This is the output side of a small overload clutch in a toy's gear train, on a 2 mm steel shaft. Heights count from the foot of the clutch wheel's hub. The wheel has a pocket of 7.5 mm radius with its floor at 4.1 mm and its rim at 5.8 mm, and its 3.7 mm hub stands up through the middle to the same height. An elastic ring lies in the pocket from 4.15 to 5.75 mm. Its inner radius is 6.25 mm, it bends inward by 0.32 mm when it slips, and it drives through two opposite keys, 2 mm wide, that reach in to 4.85 mm. The acetal output gear, module 0.5, has 64 teeth at 18.675 mm or 38 at 12.175 mm; its teeth begin at 6.8 mm at the lowest and end by 10.5 mm. The ring must not climb out. A bearing face limits the height to 10.95 mm, slip comes at 22 mN m, and the two trains of each toy use 200,000 a year.

Three jobs stack up along one shaft here: take the ring's keys, keep the ring in its pocket, and drive the next gear. One nylon moulding does all three, and nylon runs well against an acetal output gear.

The lower disc has a radius of 5.83 mm. That leaves 0.1 mm when the ring bends in by its full 0.32 mm. Two slots 2.1 mm wide let the keys slide in and out as the ring goes oval; each key passes only 22/(2 x 5.65) = 2 N. A 3.8 mm bore clears the wheel's hub.

Above the disc a lid 0.7 mm thick covers the ring and still passes 0.25 mm under the nearest output gear. The pinion has 10 teeth, shifted by 0.35 to keep their roots strong, with nearly 1 mm of wall round the shaft. Its free length of 4.25 mm covers either output gear. At slip a tooth carries 22/2.5 = 9 N.

The model, in CadQuery:

```python
"""Clutch pinion. Two slots take the clutch ring's keys, and a lid keeps the ring in the wheel."""

import math
import cadquery as cq

PLAY = 0.1
PIN = 2
RUN = 0.08
PIN_FREE = PIN + RUN
MODULE = 0.5
PINION = 10
SHIFT = 0.35
CLUTCH_TOP = 10.8
CLUTCH_Z = (4.15, 5.85)
CLUTCH_HUB = 3.7
CLUTCH_BITE = 0.32
CLUTCH_RING = (6.25, 7.05)
CLUTCH_KEY = 5.65


def polar(r, angle):
    return r * math.cos(math.radians(angle)), r * math.sin(math.radians(angle))


def tooth_angle(module, teeth, shift, r):
    """Half the angle that an involute tooth spans at that radius; pressure angle 20 degrees."""
    base, alpha = module * teeth / 2 * math.cos(math.radians(20)), math.radians(20)
    at = math.acos(min(base / r, 1))
    return (math.pi / 2 + 2 * shift * math.tan(alpha) - 0.07) / teeth + math.tan(alpha) - alpha - math.tan(at) + at


def gear(teeth, shift, z0, module=MODULE):
    """A spur gear's outline at z0, with a tooth on X."""
    root, tip = module * (teeth / 2 + shift - 1.35), module * (teeth / 2 + shift + 0.8)
    foot = module * teeth / 2 * math.cos(math.radians(20))
    flank = [(r, math.degrees(tooth_angle(module, teeth, shift, r))) for r in (foot, (foot + tip) / 2, tip)]
    half = flank[0][1]
    outline = cq.Workplane("XY", origin=(0, 0, z0)).moveTo(*polar(foot, -half))
    for k in range(teeth):
        at, following = 360 * k / teeth, 360 * (k + 1) / teeth
        up, down = ([polar(r, at + way * a) for r, a in flank] for way in (-1, 1))
        outline = (
            outline.threePointArc(up[1], up[2])
            .lineTo(*down[2])
            .threePointArc(down[1], down[0])
            .lineTo(*polar(root, at + half))
            .lineTo(*polar(root, following - half))
            .lineTo(*polar(foot, following - half))
        )
    return outline.close()


clutch_height = CLUTCH_Z[1] - CLUTCH_Z[0]
bottom = cq.Workplane("XY", origin=(0, 0, CLUTCH_Z[0]))

slots = bottom.pushPoints([(0, CLUTCH_KEY), (0, -CLUTCH_KEY)]).rect(2 + PLAY, 2).extrude(clutch_height)
lid = cq.Workplane("XY", origin=(0, 0, CLUTCH_Z[1])).circle(CLUTCH_RING[1]).extrude(0.7)

pinion = (
    bottom.circle(CLUTCH_RING[0] - CLUTCH_BITE - PLAY)
    .extrude(clutch_height)
    .cut(slots)
    .union(lid)
    .union(gear(PINION, SHIFT, CLUTCH_Z[1]).extrude(CLUTCH_TOP - CLUTCH_Z[1]))
    .cut(bottom.circle((CLUTCH_HUB + PLAY) / 2).extrude(clutch_height))
    .cut(bottom.circle(PIN_FREE / 2).extrude(CLUTCH_TOP - CLUTCH_Z[0]))
)

result = pinion
```
